Design one of four equal ballast pieces for a counterbalanced truck. Together they must weigh at least 580 kg.

They lie on top of each other in a bay that is 265 mm long and 826 wide between welded plates, and the stack may be up to 450 high. Datum is the middle of the bay. Two vertical M16 rods at 372 mm to the left and right of it, midway along the bay, clamp the stack to the floor plate. A flat shelf rests on the top piece.

A crane lowers the pieces in one at a time from above, and there is no room for slings or hands beside them. The bay is dry and out of sight. We need 1,200 pieces a year, as cheaply per kilogram as possible.

Cheap weight means plain steel plate with as little work on it as possible. Each slab is flame-cut from 100 mm S235 to 255 x 816, which leaves 5 mm on every side of the bay for lowering it in. The corners are rounded by 20 to clear the bay's welds.

One slab weighs 255 x 816 x 100 mm x 7.85 kg/dm3, about 163 kg. Four make 650 kg in a stack 400 high.

Two 18 mm holes pass the M16 rods. A flame can't cut so narrow a hole cleanly through 100 mm, so they are drilled, in one setting with the core holes of the threads below. The millimetre each side takes up the error in their spacing through four layers.

For the crane, two M16 threads, 30 deep, are tapped into the top face at 200 each side of the middle. The eye bolts come out again after each lift, so the next slab lies flat.

CAD program (CadQuery, mm):

```python
"""Ballast slab."""

import math
import cadquery as cq

SLAB_X = 255
SLAB_Y = 816
SLAB_T = 100
TIE_ROD_Y = 372
SLAB_EYE_Y = 200
SIDES = (-1, 1)                             # right, left
PITCH = {3: 0.5, 4: 0.7, 5: 0.8, 6: 1, 8: 1.25, 10: 1.5, 12: 1.75, 16: 2}


def drilled(place, d, depth):
    """A blind hole down the -z of place, ending in a 118 degree point."""
    tip = depth + d / 2 / math.tan(math.radians(59))
    return (
        cq.Workplane("XZ", origin=place)
        .polyline([(0, 0), (d / 2, 0), (d / 2, -depth), (0, -tip)])
        .close()
        .revolve(360, (0, 0), (0, 1))
    )


def tapped(place, d, depth, pitch=None):
    """A blind thread, with its core hole three pitches deeper."""
    pitch = pitch or PITCH[d]
    thread = cq.Workplane("XY", origin=place).circle(d / 2).extrude(-depth)
    return drilled(place, d - pitch, depth + 3 * pitch).union(thread)


result = (
    cq.Workplane("XY")
    .box(SLAB_X, SLAB_Y, SLAB_T, centered=(True, True, False))
    .edges("|Z")
    .fillet(20)
    .faces(">Z")
    .workplane(origin=(0, 0, SLAB_T))
    .pushPoints([(0, s * TIE_ROD_Y) for s in SIDES])
    .hole(18)
)
for s in SIDES:
    result = result.cut(tapped((0, s * SLAB_EYE_Y, SLAB_T), 16, 30))  # for the crane's eye bolts
```
